This plate crowns a tower's mast, carries the head and locates six fixed axles. Datum: mast axis; angles from x.

- Mast cap below: 39.95 mm pilot; M5 threads at 27 mm radius, every 90° from 45°; 5 mm dowel at 27 mm, 0°.
- Axles: 29.95 mm, at 125 mm, every 60° from 0°, each with two M4 screws 19.5 mm inward and outward.
- Lid posts: M4 at 152 mm, every 60° from 30°.
- Fan at (0, 104): 57 mm bore, M4 on a 50 mm square.
- Circuit board: M3 at 42 mm, every 60° from 0°.
- Thermostat: M3 at 83 and 107 mm, 204°.
- M4 for earth at (-1.5, -128) and a clip at (-12, -74).
- A ring lens, 340 mm outside, stands on the rim.
- Load: 61 N sideways on an axle; head under 5 kg.
- Turning hubs 3.5 mm below.
- Outer limit: 170.6 mm radius, the mouth of the head's dish, through which the plate is lowered. 300 a year.

The axles here must stand over their lower bearings, so this piece is a locating part more than a strong one. It is one flat aluminium plate: laser-cut, then milled at the 40 mm pilot bore, the six 30 mm axle bores and the dowel's slot, so that their spacing comes from a single setting.

The pilot bore alone fixes the centre. The dowel only stops rotation, so it enters a slot 6 mm long and 5.02 mm wide, lying radially. A round hole would fight the pilot. The slot is milled, not left to the laser: 0.1 mm astray at 27 mm radius would be 0.46 mm at the axles.

At 4.76 mm thick, the plate takes about seven turns of M4 thread. Fan, axle flanges and electrics therefore screw in from above with no nuts, which matters with hubs turning 3.5 mm below. The cap and lid-post screws pass through clear holes.

The outside is 340 mm, so that the lens has the rim to stand on and the plate still passes the dish's mouth, with 0.6 mm to spare all round.

CAD program (CadQuery, mm):

```python
"""Top plate."""

import math

import cadquery as cq

PLATE = 4.76
CLEAR = {3: 3.4, 4: 4.5, 5: 5.5, 6: 6.6, 8: 9}
DOWEL_SLOT = (6, 5.02)  # takes its free end: long, wide
LAMPS, LAMP_R = 6, 125
STEP = 360 / LAMPS
SEAM = STEP / 2  # the lid posts stand midway between the axles
MAST_PILOT = 40
HEAD_FAN = (60, 15, 50, 57, 26)  # standard frame: side, depth, square of the holes, bore, hub
CLIP_D = 8
CLIP_LEG = 8
TOP_PLATE_R = 170
AXLE_D = 30
HOLDER_SCREW_R = 19.5
LID_POST_R = 152


def circle_of(count, r, start=0):
    """Places on a pitch circle."""
    angles = [math.radians(start + 360 * k / count) for k in range(count)]
    return [(r * math.cos(a), r * math.sin(a)) for a in angles]


CAP_HOLES = circle_of(4, 27, start=45)
CAP_DOWEL = circle_of(1, 27)
HOLDER_HOLES = circle_of(LAMPS, LAMP_R - HOLDER_SCREW_R) + circle_of(LAMPS, LAMP_R + HOLDER_SCREW_R)
THERMAL_HOLES = circle_of(1, 95 - 12, start=204) + circle_of(1, 95 + 12, start=204)
HEAD_BOARD_HOLES = circle_of(6, 42, start=0)
STATIONS = circle_of(LAMPS, LAMP_R)
LID_POSTS = circle_of(LAMPS, LID_POST_R, start=SEAM)
AT_HEAD_FAN = (0, 104)
HEAD_FAN_HOLES = [(AT_HEAD_FAN[0] + a * HEAD_FAN[2] / 2, AT_HEAD_FAN[1] + b * HEAD_FAN[2] / 2) for a in (-1, 1) for b in (-1, 1)]
HEAD_EARTH = (-1.5, -128)
CLIP_HOLE = (-CLIP_LEG - CLIP_D / 2, -74)  # bears the weight of the leads in the mast

TOP_PLATE_THREADS = {3: HEAD_BOARD_HOLES + THERMAL_HOLES, 4: HOLDER_HOLES + HEAD_FAN_HOLES + [HEAD_EARTH, CLIP_HOLE]}

plate = (
    cq.Workplane("XY")
    .circle(TOP_PLATE_R)
    .circle(MAST_PILOT / 2)
    .pushPoints(CAP_HOLES)
    .circle(CLEAR[5] / 2)
    .pushPoints(LID_POSTS)
    .circle(CLEAR[4] / 2)
    .pushPoints([AT_HEAD_FAN])
    .circle(HEAD_FAN[3] / 2)
    .pushPoints(STATIONS)
    .circle(AXLE_D / 2)
    .pushPoints(TOP_PLATE_THREADS[3])
    .circle(3 / 2)
    .pushPoints(TOP_PLATE_THREADS[4])
    .circle(4 / 2)
    .extrude(PLATE)
)

# A dowel's slot only clocks. It runs the way in which a pilot or a shoulder already locates the piece.
slots = cq.Workplane("XY").pushPoints(CAP_DOWEL).slot2D(*DOWEL_SLOT).extrude(PLATE)

result = plate.cut(slots)
```
